Between a stepper and the bracket that holds its lead screw goes an adapter, which must bring the two shafts into line. A flexible coupling joins them and takes small errors.

Datum: the motor's axis and flange.
- Motor: NEMA 17, 42.3 mm square, with a pilot 22 mm across and 2 mm high. Four M3 threads on a 31 mm square, 5 mm deep.
- Bracket: a face 40 mm square with a round seat, 26 mm across and 2.5 mm deep, on the lead screw's axis. Inside the seat a 21 mm hole goes on for the coupling, which is 19 mm across.
- Four M3 x 20 screws come from the bracket's far side, through 8 mm of bracket, and end in the motor.
- Motor torque 0.26 N m.
- Four pieces a year, for indoor use.

Alignment is the whole job, so both centring diameters belong to one piece and are milled from one zero. A spigot of 25.96 mm enters the bracket's 26 mm seat, and a 22.05 mm bore takes the motor's pilot. Together the plays allow at most 0.045 mm between the axes, which a flexible coupling accepts.

The screws settle the thickness. Of their 20 mm, 8 lie in the bracket. An 8 mm plate leaves 4 mm in the motor, eight turns, with 1 mm to spare before the screw meets the thread's end.

The spigot is 2 mm long, so it stops 0.5 mm short of the seat's floor and the flat faces meet first. The bore runs right through and lets the motor's shaft pass. Torque is no concern: 0.26 N m over four screws at 22 mm is 3 N each.

The outline follows the motor's, with 3 mm corners. The material is anodised 6061.

The model, in OpenSCAD:

```openscad
// Motor plate.

$fn = 96;

eps = 0.01;

LEAD_IN = 0.4;
CLEARANCE = 3.4;  // M3

MOTOR = 42.3;
MOTOR_PITCH = 31;
PILOT_D = 22;
MOTOR_PLATE_T = 8;
MOTOR_PLATE_CORNER = 3;
SPIGOT_D = 26;  // centres the motor plate on the lead screw's axis
SPIGOT_L = 2;
SPIGOT_PLAY = 0.04;
PILOT_SEAT_D = PILOT_D + 0.05;

module octagon(size, corner) {
    a = size / 2;
    b = size / 2 - corner;
    polygon([[a, -b], [a, b], [b, a], [-b, a], [-a, b], [-a, -b], [-b, -a], [b, -a]]);
}

// Seat of the NEMA 17 pilot, with a lead-in at the motor's face
module pilot_seat() {
    r = PILOT_SEAT_D / 2;
    depth = MOTOR_PLATE_T + SPIGOT_L;
    rotate_extrude()
        polygon([
            [0, -depth - eps],
            [r, -depth - eps],
            [r, -LEAD_IN],
            [r + LEAD_IN, 0],
            [r + LEAD_IN, eps],
            [0, eps]
        ]);
}

module motor_screw_holes() {
    for (x = [-1, 1] * MOTOR_PITCH / 2, y = [-1, 1] * MOTOR_PITCH / 2)
        translate([x, y, -MOTOR_PLATE_T - eps])
            cylinder(d = CLEARANCE, h = MOTOR_PLATE_T + 2 * eps);
}

difference() {
    union() {
        translate([0, 0, -MOTOR_PLATE_T])
            linear_extrude(MOTOR_PLATE_T)
                octagon(MOTOR, MOTOR_PLATE_CORNER);
        translate([0, 0, -MOTOR_PLATE_T - SPIGOT_L])
            cylinder(d = SPIGOT_D - SPIGOT_PLAY, h = SPIGOT_L + eps);
    }
    pilot_seat();
    motor_screw_holes();
}
```
